To make a toy robot hop and turn, its motor spins this piece at 6,000 rpm about a vertical shaft, and the turning force must be at least 1.6 N. The 2 mm shaft stands 9.5 mm out of the motor's face and has a 2.1 mm knurl, 3.5 mm long, that ends 0.5 mm from the tip; its rear end can be backed while the piece is fitted at the factory. A board lies between 0.5 and 2.5 mm from the motor's face, and the piece must pass through an 11 mm round hole in it, centred 14 mm to the side of the shaft's seat, slide beneath the board while the shaft follows a 3 mm slot to that seat, and then turn clear beyond it, held against a stall torque of 2 mN m, in 50,000 toys a year.

The most unbalance in a small space asks for dense metal. At 50,000 a year, pressing and sintering steel powder gives the off-centre bore in one stroke, where turning would need a second set-up.

A 10 mm slug passes the 11 mm hole with 0.5 mm all round. At 4 mm thick and flush with the shaft's tip, it turns 3 mm clear of the board. The bore is 2.3 mm off centre, which leaves a 1.7 mm wall on the thin side, less at the bevelled ends.

At 6.8 g/cm³ the unbalance is 311 mm³ x 0.0068 x 2.3 = 4.9 g mm. At 628 rad/s that gives 1.9 N.

The 1.98 mm bore is pressed over the 2.1 mm knurl, with the shaft backed from behind, and needs no screw or glue.

All edges have a 0.2 mm bevel that ends in a 0.15 mm flat, so the punches have no feather edge. The piece is tumbled and blackened against rust.

CAD program (build123d, mm):

```python
"""Weight. An off-centre slug: 4.9 g mm, or 1.9 N at 6,000 rpm. The factory presses it onto the knurl, flush with the shaft's end. That end is z = 0, and the shaft's axis is at y = -2.3"""

from build123d import *

WEIGHT_D, WEIGHT_T, WEIGHT_OFFSET = 10, 4, 2.3
WEIGHT_BORE_D, WEIGHT_EDGE, WEIGHT_LAND = 1.98, 0.2, 0.15

with BuildPart() as weight:
    with BuildSketch(Plane.XZ):
        rim = [(WEIGHT_D / 2 - WEIGHT_LAND - WEIGHT_EDGE, 0), (WEIGHT_D / 2 - WEIGHT_LAND, WEIGHT_EDGE), (WEIGHT_D / 2, WEIGHT_EDGE)]
        Polygon((0, 0), *rim, *[(r, WEIGHT_T - z) for r, z in reversed(rim)], (0, WEIGHT_T), align=None)
    revolve(axis=Axis.Z)
    with BuildSketch(Plane.XZ.offset(WEIGHT_OFFSET)):
        mouth = [(WEIGHT_BORE_D / 2 + WEIGHT_LAND + WEIGHT_EDGE, 0), (WEIGHT_BORE_D / 2 + WEIGHT_LAND, WEIGHT_EDGE), (WEIGHT_BORE_D / 2, WEIGHT_EDGE)]
        Polygon((0, 0), *mouth, *[(r, WEIGHT_T - z) for r, z in reversed(mouth)], (0, WEIGHT_T), align=None)
    revolve(axis=Axis((0, -WEIGHT_OFFSET, 0), (0, 0, 1)), mode=Mode.SUBTRACT)

result = weight.part
```
